Where the top section of a mast slips over the one below, wind tries to split its open mouth. A band round the outside, in two identical halves, must prevent it. Design one half.

Heights are from the mouth's edge, angles from the front of the mast.

- The shell has 20 flats, a 4 mm wall and seams at 108° and 288°. At 35 mm up it measures 499.7 mm across flats, and it narrows by 11 mm a metre.
- Two M12 × 25 screws bond the sections for lightning, at 36° and 216°, 35 mm up. Each is held by the band, passes a clearance hole in the shell and presses on the inner section. A thin nut locks it outside.
- The halves are welded to each other and to the shell, and the whole section is then galvanised.

The gust bends this joint with 107 kN m. Over a lap of 900 mm that is a push of about 107 / (0.9 × 2/3) = 178 kN at the mouth. Outdoors; make 120 a year.

The push of 178 kN pulls the band apart at two sides, with 89 kN each. The section is 50 × 10 mm, and the screw's thread takes 12 mm out of its height. If the band took everything alone, it would see 89,000 / (38 × 10) = 234 MPa there. That calls for S355.

The band has to lie against flats, so it is cut from plate and folded ten times to the shell's own outline and taper, with 0.1 mm of play on each side. A round hoop would touch only at the folds.

Its ends lie at 18° and 198°, a quarter turn from the shell's seams. Unbroken plate thus bridges each seam.

One M12 thread goes through the middle of its height, on a flat next to one end. The 10 mm of plate gives the screw a grip that the 4 mm shell could not. The thread is plugged while the welded section is galvanised.

CAD program (FreeCAD, mm):

```python
"""Top mouth band. Its lower edge, at z = 0, lies 10 mm above the mouth's edge; x points to 90 degrees on the mast, or to 270 for the other half."""

import math

import FreeCAD as App
import Part
from FreeCAD import Vector

FACETS = 20
FACET = 360 / FACETS
FOOT_WIDTH, TAPER = 700, 0.011  # across flats
SLOPE = math.degrees(math.atan(TAPER / 2))
WALLS = (8, 5, 4)
FOLD_R = 100
SEAM = FACET  # from x to the shell's seam that this half bridges; the half's ends lie a quarter turn to each side of it
BASE_T = 40
MOUTHS = (BASE_T, 9900, 19800)  # lower end of each section
SLIP_GRIP = 0.02  # a side, once the jacks have pulled a joint home
RING_PLAY = 0.1
BAND_H, BAND_T, BAND_Z = 50, 10, 35  # round each outer mouth; its middle above the mouth
BAND_TURN = 90  # its halves bridge the shell's seams
BOND_ANGLE = 2 * FACET
BOND_SCREW_L = 25
X = Vector(1, 0, 0)
Z = Vector(0, 0, 1)


def apothem(section, z):
    """From the shaft's axis to the outside of a facet."""
    return (FOOT_WIDTH - TAPER * z) / 2 + sum(wall - SLIP_GRIP for wall in WALLS[1 : section + 1])


def polar(radius, angle):
    return Vector(radius * math.cos(math.radians(angle)), radius * math.sin(math.radians(angle)), 0)


def folded_line(flat, fold_r, way):
    """Facets and folds from seam to seam, anticlockwise (way 1) or clockwise (way -1)."""
    edges = []
    start = polar(flat, SEAM - way * 90)
    for i in range(FACETS // 2):
        corner = SEAM + way * ((i + 0.5) * FACET - 90)
        centre = polar((flat - fold_r) / math.cos(math.radians(FACET / 2)), corner)
        a, b, c = [centre + polar(fold_r, corner + way * turn) for turn in (-FACET / 2, 0, FACET / 2)]
        edges += [Part.LineSegment(start, a).toShape(), Part.Arc(a, b, c).toShape()]
        start = c
    edges.append(Part.LineSegment(start, polar(flat, SEAM + way * 90)).toShape())
    return edges


def half_polygon(outside, wall):
    inside = outside - wall
    edges = folded_line(outside, FOLD_R + wall, 1)
    edges.append(Part.LineSegment(polar(outside, SEAM + 90), polar(inside, SEAM + 90)).toShape())
    edges += folded_line(inside, FOLD_R, -1)
    edges.append(Part.LineSegment(polar(inside, SEAM - 90), polar(outside, SEAM - 90)).toShape())
    return Part.Wire(edges)


def half_tube(section, low, high, wall, proud=0):
    """Between two heights of a section, with its outside so much proud of the shaft's."""
    profiles = [half_polygon(apothem(section, z) + proud, wall).translated(Z * (z - low)) for z in (low, high)]
    return Part.makeLoft(profiles, True, True)


def bonding_axis(section, low, angle):
    """A bonding screw's line from the inside of the shell outward, in a piece that starts at the height low."""
    z = MOUTHS[section] + BAND_Z
    outward = App.Rotation(Vector(0, 1, 0), -SLOPE).multVec(X)
    start = Vector(apothem(section, z), 0, z - low) - outward * WALLS[section]
    turn = App.Rotation(Z, angle)
    return turn.multVec(start), turn.multVec(outward)


def band_ends(section):
    return [MOUTHS[section] + BAND_Z + side * BAND_H / 2 for side in (-1, 1)]


section = 2

low, high = band_ends(section)
band = half_tube(section, low, high, BAND_T, BAND_T + RING_PLAY)
start, outward = bonding_axis(section, low, BOND_ANGLE - BAND_TURN)
band = band.cut(Part.makeCylinder(12 / 2, BOND_SCREW_L, start, outward))  # M12

result = band
Part.show(result)
```
